Foam covers lie on the decks of an underwater robot and must be held there, without the foam bearing any clamp load. Each post stands on a 10 mm aluminium deck, where a stainless M5 × 20 screw comes through a plain hole from behind. Measured from the deck's face, a metal sleeve bonded into the cover ends at 60 mm, and a stainless M5 × 25 screw comes down through its 17 mm length. The foam leaves a 13 mm hole around the post. Rock may push the outer end sideways with 100 N, the water is slightly acid, the cover comes off for service, and 24 posts are needed a year.

The distance from deck to sleeve sets the length: 60 mm. The 13 mm hole allows a 12 mm bar, turned from 6061 like the deck, so the two metals don't attack each other. The stainless screws would attack its threads in this water, so they go in with an insulating paste.

Both ends have an M5 thread 12 mm deep. The inner screw reaches 10 mm into the post and the outer one 8 mm, at least one and a half diameters.

With 100 N at the outer end, the foot sees 6,000 N mm over 164 mm³, or 37 MPa, which is low for this alloy.

The post is screwed to the bare deck before the cover goes on, and being round it would turn along with its screw. A 3 mm cross hole at mid-length takes a pin that holds it while it is screwed on. There the stress is 3,000 / 98 = 31 MPa, so the hole costs no strength that matters. Under the cover no pin reaches it, so the inner screw must be the tighter of the two, or the post may turn loose when the outer one is undone. Both ends are chamfered by 0.5 mm, and the post is symmetrical, so it can't go on the wrong way round.

The model, in CadQuery:

```python
"""Short post."""

import math
import cadquery as cq

DECK_Z = 162
TOP_SCREW_Z = 239
POST_D = 12
TOMMY_D = 3
SLEEVE_L = 17
SHORT_POST = TOP_SCREW_Z - SLEEVE_L - DECK_Z
PITCH = {2: 0.4, 3: 0.5, 4: 0.7, 5: 0.8, 8: 1.25, 10: 1, 12: 1, 16: 1.5, 18: 1}  # coarse up to M8, fine from M10 up
DRILL_POINT, EDGE = 118, 0.5  # EDGE: the usual chamfer


def tapped(size, depth):
    """A tapped hole; a blind one is drilled three pitches deeper."""
    core = round(size - PITCH[size] + 0.01, 1)
    drill_depth = depth + 3 * PITCH[size]
    point = core / 2 / math.tan(math.radians(DRILL_POINT / 2))
    return (
        cq.Workplane("XZ")
        .polyline([
            (0, 0),
            (size / 2, 0),
            (size / 2, depth),
            (core / 2, depth),
            (core / 2, drill_depth),
            (0, drill_depth + point),
        ])
        .close()
        .revolve(360, (0, 0), (0, 1))
    )


def post(length):
    """A thread in each end, and a cross hole for the pin that holds the post while it is screwed on."""
    thread = tapped(5, 12)
    cross_hole = (
        cq.Workplane("YZ", origin=(0, 0, length / 2))
        .circle(TOMMY_D / 2)
        .extrude(POST_D, both=True)
    )
    return (
        cq.Workplane("XY")
        .circle(POST_D / 2)
        .extrude(length)
        .faces("<Z or >Z")
        .edges()
        .chamfer(EDGE)
        .cut(thread)
        .cut(thread.mirror("XY").translate((0, 0, length)))
        .cut(cross_hole)
    )


result = post(SHORT_POST)
```
